One thousand a year of a cover for the back half of a robot thumb's base segment. It encloses a drive and is touched in use, indoors.

Measure from the base joint: x along the thumb, y to the pad side, and depth from the mid-plane, where the front cover meets it.
- The drive fills x 12 to 48, y −13.5 to 12.5, to a depth of 5.5 mm, rocking included, with its long edges rounded 1 mm. Beyond x 34 it is slimmer: its back is a round nose that reaches y −12.2 at the mid-plane and −11.2 at depth 2.6, and its pad side ends at y 11.6.
- The drive's tail sits in a block at x 6 to 10.5, y −13 to 4, to a depth of 6.8 mm, with its back edges rounded 4 mm.
- A steel side plate has its outer face at depth 8.0 and a 3 mm hole at (36, 0).
- The base axle's end, tapped M1.6, stands at (0, 0), depth 8.15. A loose spacer between the two covers, also tapped M1.6, ends at (49.2, 9.9), depth 5.5.
- The front cover has pilot holes, 4.2 mm deep, for 1.4 × 10 tapping screws at (47.6, −14.1) and (3.2, −11.3).
- The next segment turns about (56, 4) from −5° to 40.5° and reaches 9 mm behind that point.
- At the base a bracket comes in from behind and ends in a 7 mm barrel about (0, 0), on which this segment turns through 35°.

I mould this in PC-ABS with a 1.4 mm wall. The outside is about 11 mm from the mid-plane, so the inside clears the side plate at 8.0 mm.

The cover hangs on the base axle and the side plate. One boss lands on the axle's end and another on the spacer that ties the two covers together, and M1.6 screws pull them down in 3.5 mm head wells. A 2.8 mm peg enters the plate's 3 mm hole at (36, 0) and steadies the long side between the screws.

Along the back edge, y −11 to −14, there is no axle to use. Two posts run to the seam instead, with 1.6 mm clearance holes for tapping screws into the front cover. All heads are on the outside, so the thumb opens without disturbing its pivots.

The post at (47.6, −14.1) has its head's seat at depth 4.0, where the other post has it at 6.4. At 6.4 the skin has curved in to y −14.7, so the 1.6 mm hole would break through the side and the head would stand about 1 mm proud where a hand touches it. At 4.0 the skin is at y −15.5, which leaves 0.6 mm outside the hole and brings the 2.7 mm head flush with the side, within 0.1 mm. The head's well is open to the side, as a round one would leave a feather edge there. The 5 mm boss starts at depth 2.6, where it clears the drive's nose by 0.4 mm.

This seat takes a 1.4 × 8 screw, which enters the front cover by 4.0 mm; a 1.4 × 10 would run 1.8 mm past the end of the pilot hole. The thumb's parts list therefore needs one screw of each length.

Both ends are cut to curved outlines that let the barrel and the next segment turn. A sloping wall at the heel closes the view behind the drive. Draft is 1° on the main faces.

CAD program (FreeCAD, mm):

```python
"""Thumb cover back. The origin is the base joint, on the mid-plane. Depth is built along +Z and mirrored at the end, so the finished cover lies on the -Z side."""

import math
import FreeCAD as App
import Part
from FreeCAD import Vector

M16_CLEAR = 1.8
HEAD_BORE = 3.5  # for ISO 7045 M1.6 heads
DRAFT = 1
FULL = 3.2
COVER_PEG = (36, 0)
COVER_SCREW, SEAM_SCREWS = (49.2, 9.9), ((47.6, -14.1), (3.2, -11.3))
BASE_PLATE_Z = 6.8
THUMB_AXLE, END_AXLE = 16.3, 11
CHEEK_HEAD_Z = 9.1
COVER_HEAD_Z = 7.3
SEAM_HEAD_Z, SEAM_BOSS_Z = (4.0, 6.4), (2.6, 5.5)  # the first seat lies nearer the mid-plane, as the skin curves in beside it; it takes a 1.4 x 8 screw, the other a 1.4 x 10
COVER = ((-7, -15.4, 15, 10.4), (10, -15.6, 15.2, 10.8), (30, -15.7, 15.3, 10.9), (45, -15.8, 14.5, 10.8), (55, -15.7, 11.8, 10.3), (67, -11.6, 8, 9))
COVER_WALL = 1.4
CREASE, CREASE_H = ((4.6, 6.4, 0.9), (30, -0.5, 0.3)), 0.3


def belt(circles, grow=0):
    """The wire of a belt laid anticlockwise round circles (x, y, r); a negative r is a hollow."""
    circles = [(Vector(x, y, 0), r + grow) for x, y, r in circles]
    normals = []
    for (a, p), (b, q) in zip(circles, circles[1:] + circles[:1]):
        way = b - a
        normals.append(math.atan2(way.y, way.x) - math.acos(max(-1, min(1, (p - q) / way.Length))))

    def on(circle, t):
        return circle[0] + Vector(math.cos(t), math.sin(t), 0) * circle[1]

    edges = []
    for k, circle in enumerate(circles):
        start, end = normals[k - 1], normals[k]
        sweep = (end - start) % math.tau if circle[1] > 0 else -((start - end) % math.tau)
        if abs(circle[1]) > 1e-9:
            edges.append(Part.Arc(on(circle, start), on(circle, start + sweep / 2), on(circle, end)).toShape())
        edges.append(Part.LineSegment(on(circle, end), on(circles[(k + 1) % len(circles)], end)).toShape())
    return Part.Wire(edges)


def outline(corners, grow=0):
    """The wire round corners (x, y, radius), anticlockwise."""
    circles = []
    for k, (x, y, r) in enumerate(corners):
        here = Vector(x, y, 0)
        back, on = [(Vector(*corners[j % len(corners)][:2]) - here).normalize() for j in (k - 1, k + 1)]
        centre = here + (back + on).normalize() * (r / math.sin(math.acos(back.dot(on)) / 2))
        circles.append((centre.x, centre.y, math.copysign(r, on.cross(back).z)))
    return belt(circles, grow)


def drafted(corners, levels, draft, grow=0):
    """A prism through levels whose outline grows by the draft angle away from level 0."""
    slope = math.tan(math.radians(draft))
    wires = [outline(corners, grow + slope * abs(z)).translated(Vector(0, 0, z)) for z in levels]
    return Part.makeLoft(wires, True, True)


def peg(x, y, z, d, length, draft=0):
    if draft:
        return Part.makeCone(d / 2, d / 2 + length * math.tan(math.radians(draft)), length, Vector(x, y, z))
    return Part.makeCylinder(d / 2, length, Vector(x, y, z))


def spline(points, start, end):
    """A smooth cubic through points at whole-number parameters, with the given end derivatives."""
    n = len(points) - 1
    slopes = [start] + [Vector(0, 0, 0)] * (n - 1) + [end]
    for _ in range(30):  # each pass cuts the error at least fourfold
        for i in range(1, n):
            slopes[i] = ((points[i + 1] - points[i - 1]) * 3 - slopes[i - 1] - slopes[i + 1]) * 0.25
    poles = [points[0], points[0] + start * (1 / 3)]
    for i in range(1, n):
        poles.append((points[i] + slopes[i] * (1 / 3)) * 2 - (points[i + 1] - slopes[i + 1] * (1 / 3)))
    poles += [points[n] - end * (1 / 3), points[n]]
    curve = Part.BSplineCurve()
    curve.buildFromPolesMultsKnots(poles, [4] + [1] * (n - 1) + [4], [float(k) for k in range(n + 1)], False, 3)
    return curve.toShape()


def section(x, y0, y1, z1, mid, spans=12):
    """The upper half of a full oval across X, widest at z = mid."""
    y, half, high = (y0 + y1) / 2, (y1 - y0) / 2, z1 - mid
    lean = math.tan(math.radians(DRAFT)) * high
    fine = []
    for k in range(401):
        t = k * math.pi / 400
        r = (abs(math.cos(t)) ** FULL + abs(math.sin(t)) ** FULL) ** (-1 / FULL)
        fine.append(Vector(x, y + (half - lean * r * math.sin(t)) * r * math.cos(t), mid + high * r * round(math.sin(t), 12)))
    run = [0]
    for a, b in zip(fine, fine[1:]):
        run.append(run[-1] + (b - a).Length)
    points = [fine[0]]
    for k in range(1, spans):
        s = run[-1] * k / spans
        i = max(j for j, d in enumerate(run) if d <= s)
        points.append(fine[i] + (fine[i + 1] - fine[i]) * ((s - run[i]) / (run[i + 1] - run[i])))
    points.append(fine[-1])
    start, end = [Vector(0, -lean, way * high).normalize() * (run[-1] / spans) for way in (1, -1)]
    return Part.Wire([spline(points, start, end), Part.LineSegment(Vector(x, y0, mid), Vector(x, y1, mid)).toShape()])


def even(rows, count):
    """Rows at even steps, on curves that pass through the given ones without overshoot."""
    steps = [math.hypot(b[0] - a[0], max(abs(v - u) for u, v in zip(a[1:], b[1:]))) for a, b in zip(rows, rows[1:])]
    rates = [[(v - u) / h for u, v in zip(a, b)] for a, b, h in zip(rows, rows[1:], steps)]
    slopes = [rates[0], *([2 * p * q / (p + q) if p * q > 0 else 0 for p, q in zip(a, b)] for a, b in zip(rates, rates[1:])), rates[-1]]
    out = []
    for i in range(count):
        s, k = i * sum(steps) / (count - 1), 0
        while k < len(steps) - 1 and s > steps[k]:
            s, k = s - steps[k], k + 1
        t, h = s / steps[k], steps[k]
        out.append([(1 + 2 * t) * (1 - t) ** 2 * a + t * (1 - t) ** 2 * h * p + t * t * (3 - 2 * t) * b + t * t * (t - 1) * h * q for a, b, p, q in zip(rows[k], rows[k + 1], slopes[k], slopes[k + 1])])
    return out


def inset(rows, wall, count):
    """The rows of the surface that lies a wall further in; it runs a little past both ends."""
    rows = even(rows, count)
    near = [(rows[max(k - 1, 0)], rows[min(k + 1, count - 1)]) for k in range(count)]
    rows = [[r[0], *(r[i] + wall * math.hypot(1, (b[i] - a[i]) / (b[0] - a[0])) * (1 if i == 1 else -1) for i in range(1, 4))] for r, (a, b) in zip(rows, near)]
    rows[0][0] -= 0.1 * abs(wall)
    rows[-1][0] += 0.1 * abs(wall)
    return rows


def limb(rows, wall=0, count=10):
    """One half of a thumb's body through rows (x, back, palm side, half width)."""
    mid = -0.3 if wall else 0
    return Part.makeLoft([section(*r, mid) for r in inset(rows, wall, count)], True, False, False, 8)


def screw_seat(at, head_z):
    return [peg(*at, 0.5, M16_CLEAR, head_z), peg(*at, head_z, HEAD_BORE, 5, DRAFT)]


def cover_heel(grow=0):
    """The wall that closes the cover behind the actuator."""
    return drafted(((-8, -20, 0.5), (9.7, -20, 0.5), (0, -6.7, 0.5), (-8, -9, 0.5)), (-0.5, 12), 3 * DRAFT, grow - 0.2)


def thumb_cover():
    side = ((-6.3, -0.4, 4), (1.1, -13, 3), (6, -17.2, 0.5), (68, -17.2, 0.5), (64.4, -11.2, 0.5), (57, -14.2, 17), (46.4, -11.4, 2), (46.2, -0.4, 8), (49.4, 6.6, 3), (53.2, 11, 1), (53.2, 17, 0.5),
            (11.5, 17, 0.5), (6.6, 12.2, 3), (3.8, 6.4, 5))
    room = limb(COVER, COVER_WALL, 12 if False else 10).cut(cover_heel())
    room = room.cut([peg(0, 0, THUMB_AXLE / 2, 5.6, 4, DRAFT), peg(*COVER_SCREW, END_AXLE / 2, 5, 6, DRAFT)])
    room = room.cut(peg(*COVER_PEG, BASE_PLATE_Z + 0.1, 2.8, 4, DRAFT))
    for at, boss_z in zip(SEAM_SCREWS, SEAM_BOSS_Z):
        room = room.cut([peg(*at, -1, 3.5, 9, DRAFT), peg(*at, boss_z, 5, 9.5 - boss_z, DRAFT)])

    crease = Part.Face(belt(CREASE)).translated(Vector(0, 0, 9)).extrude(Vector(0, 0, 3))
    cover = limb(COVER).fuse(limb(COVER, -CREASE_H).common(crease)).removeSplitter()
    cover = cover.cut(room)
    cover = cover.common(drafted(side, (-0.1, 12), -DRAFT))
    cover = cover.cut(screw_seat((0, 0), CHEEK_HEAD_Z))
    return cover.cut(screw_seat(COVER_SCREW, COVER_HEAD_Z))


cover = thumb_cover()
for at, head_z in zip(SEAM_SCREWS, SEAM_HEAD_Z):
    cover = cover.cut([peg(*at, -1, 1.6, head_z + 2), peg(*at, head_z, 3, 9, DRAFT)])
cover = cover.cut(drafted(((46.1, -18, 0.5), (49.1, -18, 0.5), (49.1, -12.6, 1.4), (46.1, -12.6, 1.4)), (SEAM_HEAD_Z[0], 12), DRAFT))  # opens the first well to the side, where a round one would leave a feather edge

result = cover.removeSplitter().mirror(Vector(0, 0, 0), Vector(0, 0, 1))
Part.show(result)
```
